- Output of a small robot's last joint: joins the gear to whatever tool the user bolts on. Heights run upward from the tool face.
- Tool side to ISO 9409-1-31.5-4-M5: 40 mm pilot, 20 mm recess, four M5 on a 31.5 circle, 5 mm dowel on the same circle.
- The fixed housing begins 5.7 mm up and must not be touched.
- Crossed roller bearing: 25 mm bore, from 9.8 to 17.8 mm. A loose collar, 30 mm outside, fills the space below it.
- Gear cup: 11 mm bore, six M3 on a 17 circle, two 3 mm pins on an 18.5 circle. A 1.2 mm washer lies between cup and bearing and clamps the inner ring.
- Carries 5 kg hanging; 12 N m of torque at peak.
- 1,000 needed each year.

The housing leaves less than 5.7 mm for the flange's disc, and the tool's M5 screws must hold in that. I make the disc 5.5 mm thick, which gives 1.1 diameters of thread, and choose 42CrMo4 so that the threads survive repeated tool changes. The gap to the housing is 0.2 mm. The M5 holes and the dowel hole run right through the disc, so a screw or dowel that enters more than 5.5 mm strikes the collar and the seal in the housing, and can jam the joint. Blind M5 holes would stop a long screw, but a 1 mm floor and one pitch of run-out would leave only 3.7 mm of thread. So the holes stay open, and the drawing and the user's manual must give 5.5 mm as the most that a tool's screws and dowel may enter. The program notes this limit at the holes.

It is a turned part. Journal, shoulder and spigot are cut in one chucking and ground, so the gear cup runs true to the bearing. The journal is 25.003 mm for a light grip. It ends 0.03 mm short of the bearing's upper face, so the washer clamps the inner ring and not the journal.

A 10.994 mm spigot centres the cup. Two reamed holes, 2.98 mm, hold the pins by interference. Without any screw friction each pin would take 12 / (2 x 0.00925) = 650 N. The 20 mm recess is 6 mm deep, and solid steel remains between it and the M3 threads. The surface is blackened.

CAD program (build123d, mm):

```python
"""Tool flange. z = 0 is the wrist's centre, 65 mm above the tool face; z runs upward."""

import math
from collections import namedtuple
from build123d import *

WRIST = 65
UP = (0, 0, 1)
DOWN = (0, 0, -1)
FAR = (0, 1, 0)
REAR = (1, 0, 0)
SIDES = (-1, 1)
LEAD_IN = 0.5
REAM_ROOM = 0.6
SLIP = 0.04
NIP = 0.03
K5 = 0.003
REGISTER, LIGHT_PRESS = 0.006, 0.01  # play of the ground spigots that centre the wrist and its gear sets; interference of small steel parts, on the radius
SHIM_SHEET = 1.21
PITCH = {2.5: 0.45, 3: 0.5, 4: 0.7, 5: 0.8, 6: 1, 8: 1.25}
KEYS = {5: (2, 1.2, 1), 8: (2, 1.2, 1), 12: (4, 2.5, 1.8), 14: (5, 3, 2.3)}  # DIN 6885, by shaft: side, depth in the shaft, depth in the hub
FLAT = 0.5  # depth of a shaft's flat
SET_LENGTH = 11
SET_BOSS_PCD = 17
SET_BORE = 11
CUP_DOWEL = 3
CUP_DOWEL_PCD = 18.5
FLANGE_BEARING = (25, 41, 8)
FLANGE_JOURNAL = FLANGE_BEARING[0] + K5


def polar(r, angle, centre=(0, 0)):
    return centre[0] + r * math.cos(math.radians(angle)), centre[1] + r * math.sin(math.radians(angle))


def circle_of(n, pcd, centre=(0, 0), start=None):
    """A bolt circle; by default it straddles the first axis."""
    return [polar(pcd / 2, (180 / n if start is None else start) + k * 360 / n, centre) for k in range(n)]


J6_SEAT = -35
CUP_DOWELS, BODY_DOWELS = (circle_of(2, CUP_DOWEL_PCD, start=s * 30) for s in SIDES)  # seen from the cup, and from what it drives
J6_BEARING_Z = J6_SEAT - SET_LENGTH - SHIM_SHEET
FLANGE_D, FLANGE_T, FLANGE_PCD, FLANGE_RECESS, FLANGE_DOWEL = 40, 5.5, 31.5, 20, 5  # ISO 9409-1-31.5-4-M5
Holes = namedtuple("Holes", "kind at out d depth name")  # kind: drill, ream, tap, pocket, or fit (bored, with a lead-in)


def at_z(z, spots):
    return [(x, y, z) for x, y, *_ in spots]


def facing(at, out, x=None):
    return Location(Plane(origin=at, z_dir=out, x_dir=x or (FAR if abs(out[0]) > 0.9 else REAR)))


def sink(table):
    """Cuts a table of holes into the piece that is being built."""
    hanging = (Align.CENTER, Align.CENTER, Align.MAX)
    for h in table:
        with Locations(*[facing(p, h.out) for p in h.at]):
            Cylinder(h.d / 2, h.depth, align=hanging, mode=Mode.SUBTRACT)
            if h.kind == "tap":
                Cylinder((h.d - PITCH[h.d]) / 2, h.depth + 2 * PITCH[h.d], align=hanging, mode=Mode.SUBTRACT)
            if h.kind == "ream":
                Cylinder(h.d / 2 - 0.1, h.depth + REAM_ROOM, align=hanging, mode=Mode.SUBTRACT)
            if h.kind == "fit":
                Cone(h.d / 2 - LEAD_IN, h.d / 2 + LEAD_IN, 2 * LEAD_IN, align=hanging, mode=Mode.SUBTRACT)


def prism(sketch, start, end, draft=0, plane=Plane.XY):
    """The sketch drawn from one height over the plane to another, narrowing by the draft."""
    face = sketch.faces()[0]
    solid = extrude(face if face.normal_at().Z > 0 else -face, abs(end - start), taper=draft, mode=Mode.PRIVATE).solid()
    return plane.offset(start).location * (solid if end > start else solid.mirror(Plane.XY))


def along(sketch, x0, x1, draft=0):
    """A cross section (y, z), drawn from x0 to x1."""
    return prism(sketch, x0, x1, draft, Plane.YZ)


def outline(points, inset=0, corner=0):
    with BuildSketch() as s:
        turn = sum(a[0] * b[1] - a[1] * b[0] for a, b in zip(points, [*points[1:], points[0]]))
        Polygon(*(points if turn > 0 else points[::-1]), align=None)
        if inset:
            offset(amount=-inset, kind=Kind.INTERSECTION)
        if corner:
            fillet(s.vertices(), corner)
    return s.sketch


def window(a0, a1, b0, b1, corner=0):
    return outline([(a0, b0), (a1, b0), (a1, b1), (a0, b1)], corner=corner)


def disc(r, centre=(0, 0)):
    with BuildSketch() as s:
        with Locations(centre[:2]):
            Circle(r)
    return s.sketch


def tongue(spot, width, length=20):
    """A round-ended strip from (x, y) outward at an angle."""
    with BuildSketch() as s:
        with Locations(polar(length / 2, spot[2], spot)):
            SlotCenterToCenter(length, width, rotation=spot[2])
    return s.sketch


def turned(profile):
    """Revolves a half section of (diameter, z) corners."""
    revolve(Plane.XZ * outline([(d / 2, z) for d, z in profile]), Axis.Z)


def broken(profile, edge=0.3):
    """The section with a chamfer on each outside corner."""
    points = [Vector(d / 2, z) for d, z in profile]
    turn = sum(a.cross(b).Z for a, b in zip(points, points[1:] + points[:1]))
    out = []
    for a, b, c in zip(points[-1:] + points, points, points[1:] + points[:1]):
        size = min(edge, 0.4 * (b - a).length, 0.4 * (c - b).length)
        square = abs((b - a).dot(c - b)) < 1e-9
        out += [b + (a - b).normalized() * size, b + (c - b).normalized() * size] if b.X and square and size > 0.05 and (b - a).cross(c - b).Z * turn > 0 else [b]
    return [(round(2 * v.X, 3), round(v.Y, 3)) for v in out]


def stepped(outside, inside=(), edge=0.3):
    """A section from steps z, diameter, z, diameter, ... z, both running the same way."""
    corners = lambda steps: [(steps[k], steps[k + end]) for k in range(1, len(steps), 2) for end in SIDES]
    return broken(corners(outside) + corners(inside or (outside[0], 0, outside[-1]))[::-1], edge)


def ring_groove(root, top, length, outward=3):
    add(prism(disc(root / 2 + outward) - disc(root / 2), top - length, top), mode=Mode.SUBTRACT)


def shaft_flat(d, low, high, mode=Mode.SUBTRACT):
    add(prism(window(d / 2 - FLAT, d / 2 + 0.2, -d / 2, d / 2), low, high), mode=mode)


def shaft_keyway(d, start, end):
    side, depth, _ = KEYS[d]
    add(along(tongue((0, start, math.copysign(90, end - start)), side, abs(end - start)), d / 2 - depth, d / 2), mode=Mode.SUBTRACT)


CUP_SPIGOT = SET_BORE - REGISTER
FLANGE_BACK = -WRIST + FLANGE_T
TOOL_FLANGE = stepped((-WRIST, FLANGE_D - SLIP / 2, FLANGE_BACK, FLANGE_JOURNAL, J6_BEARING_Z - NIP, CUP_SPIGOT, J6_BEARING_Z + 3), (-WRIST, FLANGE_RECESS, -WRIST + 6, 0, J6_BEARING_Z + 3))
TOOL_FLANGE_HOLES = [
    Holes("tap", at_z(J6_BEARING_Z, circle_of(6, SET_BOSS_PCD, start=0)), UP, 3, 6, "flexspline"),
    Holes("ream", at_z(J6_BEARING_Z, BODY_DOWELS), UP, CUP_DOWEL - 2 * LIGHT_PRESS, 5, "flexspline dowels"),
    # The next two run through. For drawing and manual: a tool's screws and dowel may enter FLANGE_T, 5.5 mm, at most
    Holes("tap", at_z(-WRIST, circle_of(4, FLANGE_PCD)), DOWN, 5, FLANGE_T + 1, "tool screws"),
    Holes("ream", [(FLANGE_PCD / 2, 0, -WRIST)], DOWN, FLANGE_DOWEL, FLANGE_T + 1, "tool dowel"),
]
section = TOOL_FLANGE
holes = TOOL_FLANGE_HOLES
flats = ()
grooves = ()
keyway = None

with BuildPart() as p:
    turned([c for k, c in enumerate(section) if c[0] or section[k - 1][0] or section[(k + 1) % len(section)][0]])
    sink(holes)
    for d, low, high in flats:
        shaft_flat(d, low, high)
    for groove in grooves:
        ring_groove(*groove)
    if keyway:
        shaft_keyway(*keyway)

result = p.part
```
